A drone's hub has two plates 22 mm apart. This part keeps them apart along one side, and is the stop for two arms as they swing open. Distances run along the part from its centre.

- Both plates are 1.5 mm thick and have 3 mm locating holes at ±10 mm and 2.7 mm holes at ±42 mm for M2.5 screws that run through the whole hub.
- The open arms are 16 mm round tubes at mid-height. They cross the part's middle plane at ±61 mm and at 45°, converging toward the hub's centre. Each must come to rest against the part and leave it freely when it folds.
- In flight an arm may push on its stop with about 7 N; thrust of 14 N, 234 mm from the fold axis, works to spread the plates.
- Room: leads run 3.5 mm inside the middle plane, and the plates end 7 mm outside it. Past ±48 mm their edge slants in, to 3.3 mm outside it at ±52 mm.
- The same part must serve both sides of the hub: 4,000 a year.

With leads only 3.5 mm inside the middle plane, the part can be 6 mm thick. It is a bar 104 mm long and 22 mm high, moulded flat in PA6-GF30. The mould parts at mid-thickness, with half a degree of draft each way.

Each end is hollowed by a 16.1 mm cylinder at 45°, so that the tube lands in a rounded seat instead of on an edge. The seat is open outward, and the arm swings away from it without catching. The mould's parting line has to step round these slanting seats.

Two windows, 37 x 17 mm, leave bars of 2.5 mm along the plates and a 3 mm post in the middle. The ends stay solid, because the screws pass through them. Their 2.7 mm holes are drilled in a jig, since cores 22 mm long across the mould would need slides. Tapered pins, 1.3 mm high, place the part in both plates before any screw is in.

The part in build123d (millimetres):

```python
"""Side spacer. Between the plates at each side, with a slanting seat for each open arm. It lies flat; +z faces the aircraft's middle."""

from math import copysign
from build123d import *

DRAFT = 1.0
CLEAR = {1.6: 1.7, 2: 2.2, 2.5: 2.7, 3: 3.2}  # clearance holes, ISO 273 fine
LOW = (Align.CENTER, Align.CENTER, Align.MIN)
FOLD = 45
PLATE_GAP = 22
SPACER_T, SPACER_BAR, SPACER_WINDOW_R = 6, 2.5, 2
SIDE_SPACER_X, SIDE_SPACER_HALF, SIDE_SCREW_Y = 61, 52, 42
SIDE_WINDOW = (20, 37)  # centre, length
SPACER_PIN_X = 10
SPACER_PIN_D = 2.8
SPACER_PIN_H = 1.3
TUBE_D = 16
SEAT_D = TUBE_D + 0.1


def four(x, y):
    """Four places, symmetric about both axes."""
    return [(x, y), (-x, y), (-x, -y), (x, -y)]


def drafted(sketch, height, angle=DRAFT):
    """The sketch raised by height, with draft on all of its walls; a negative angle opens it upward."""
    solids = []
    for island in sketch.faces():
        with BuildPart() as prism:
            extrude(island, amount=height, dir=(0, 0, 1))
            draft([face for face in prism.faces() if abs(face.normal_at().Z) < 0.01], Plane.XY, angle)
        solids += prism.solids()
    return Part(solids)


def spacer_pins():
    with BuildPart() as pins:
        with Locations(*[Pos(x, y) * Rot(copysign(90, -y), 0, 0) for x, y in four(SPACER_PIN_X, PLATE_GAP / 2 - 0.5)]):
            Cone(SPACER_PIN_D / 2 + 0.05, SPACER_PIN_D / 2 - 0.15, SPACER_PIN_H + 0.5, align=LOW)
    return pins.part


def arm_seats():
    """Where the open arms cross a side spacer: as far along it as the spacer is out from the middle."""
    with BuildPart() as seats:
        with Locations(*[Pos(side * SIDE_SPACER_X, 0, 0) * Rot(0, -side * FOLD, 0) for side in (-1, 1)]):
            Cylinder(SEAT_D / 2, 4 * TUBE_D)
    return seats.part


machined = True

with BuildPart() as spacer:
    with BuildSketch(mode=Mode.PRIVATE) as section:
        Rectangle(2 * SIDE_SPACER_HALF, PLATE_GAP)
        with Locations((SIDE_WINDOW[0], 0), (-SIDE_WINDOW[0], 0)):
            RectangleRounded(SIDE_WINDOW[1], PLATE_GAP - 2 * SPACER_BAR, SPACER_WINDOW_R, mode=Mode.SUBTRACT)
    add(drafted(section.sketch, SPACER_T / 2, DRAFT / 2))
    mirror(about=Plane.XY)
    add(spacer_pins())
    add(arm_seats(), mode=Mode.SUBTRACT)
    if machined:
        with Locations(Plane.XZ), Locations((SIDE_SCREW_Y, 0), (-SIDE_SCREW_Y, 0)):
            Hole(CLEAR[2.5] / 2)

result = spacer.part
```
